This part ends a flexible vacuum hose and clamps it to a KF40 port. Sizes are in mm, measured from the sealing face.

- Rim: 55 across, 3.0 thick at its edge, back rising at 15°.
- Recess: 41.2 across, 2.5 deep; a centering ring enters 2.0.
- Clamp: bore 47, reaching 6 behind the face. Behind the sloping back and its corner radius (up to 1), stay within 44.5 across as far as 7.
- Hose: a 316L tube with a 0.15 wall enters from behind and ends at 2.5. It arrives 38.2 outside and is opened to 38.3. Its first fold, 56 across, begins at 15.2.
- The joint to the tube is helium-tight, with no pocket open to the vacuum.
- Laid on a bench, the hose must not rest on its folds. Nothing may exceed 65 across.
- Pull: 212 N. Temperature: -20 to 150 °C.
- 6,000 a year.

The joint decides the inside. A pocket-free joint has to be welded from the recess, where the tube ends, but a 0.15 mm wall would burn away beside solid metal. A relief 1 mm wide and 0.6 mm deep in the recess floor leaves a lip 0.3 mm thick, which melts together with the tube's end. The seat is 38.3 mm, and its rear mouth is rounded to 1 mm, so that no edge bears on the tube.

Outside, the 44.5 mm waist leaves the clamp 1.25 mm all round. Its 1 mm corner radii end inside the clamp's bore. Behind it a cone flares to a 57 mm collar, 0.5 mm proud of the folds, which carries the hose on a bench. The flange ends at 12.6 mm, short of the first fold.

I choose 304L because it welds to 316L without losing corrosion resistance. It is turned from hollow bar, with face, recess, relief and seat cut in one chucking so that they run true. A relief cut in a second setting, 0.1 mm off centre, would leave the lip 0.2 mm thick on one side and 0.4 mm on the other.

The model, in build123d:

```python
"""Flange. Sealing face on z = 0; behind the clamp's waist a cone flares out to the collar."""

from math import radians, tan
from build123d import *

BORE_D = 38  # inside of the hose's tube
RIM_D = 55
RIM_T = 3
BACK_ANGLE = 15
RECESS_D = 41.2
RECESS_DEPTH = 2.5
HUB_D = 44.5
FLANGE_L = 12.6
FLARE_ANGLE = 25
WAIST_R = 1
EDGE_BREAK = 0.2
COLLAR_D = 57
COLLAR_W = 0.6
LIP_WALL = 0.3
RELIEF_W = 1
RELIEF_DEPTH = 0.6
MOUTH_R = 1  # leads the tube into its seat, and leaves no edge against its wall
PLY = 0.15
SEAT_D = BORE_D + 2 * PLY
LIP_D = SEAT_D + 2 * LIP_WALL
COLLAR_START = FLANGE_L - COLLAR_W
HUB_START = RIM_T + (RIM_D - HUB_D) / 2 * tan(radians(BACK_ANGLE))
HUB_END = COLLAR_START - (COLLAR_D - HUB_D) / 2 * tan(radians(FLARE_ANGLE))

with BuildPart() as flange:
    with BuildSketch(Plane.XZ) as section:
        Polygon((SEAT_D / 2, 0), (RIM_D / 2, 0), (RIM_D / 2, RIM_T), (HUB_D / 2, HUB_START),
                (HUB_D / 2, HUB_END), (COLLAR_D / 2, COLLAR_START), (COLLAR_D / 2, FLANGE_L),
                (SEAT_D / 2, FLANGE_L), align=None)
        chamfer(section.vertices().group_by(Axis.X)[3].sort_by(Axis.Y)[-1], EDGE_BREAK)  # collar
        chamfer(section.vertices().group_by(Axis.X)[2], EDGE_BREAK)  # rim
        fillet(section.vertices().group_by(Axis.X)[1], WAIST_R)  # waist
        fillet(section.vertices().group_by(Axis.X)[0].sort_by(Axis.Y)[-1], MOUTH_R)  # mouth of the seat
    revolve(axis=Axis.Z)
    with Locations(-Plane.XY):  # recess for the centering ring
        CounterSinkHole(RECESS_D / 2, RECESS_D / 2 + EDGE_BREAK, RECESS_DEPTH, 90)
    with BuildSketch(Plane.XY.offset(RECESS_DEPTH)):  # relief round the weld lip
        Circle(LIP_D / 2 + RELIEF_W)
        Circle(LIP_D / 2, mode=Mode.SUBTRACT)
    extrude(amount=RELIEF_DEPTH, mode=Mode.SUBTRACT)

result = flange.part
```
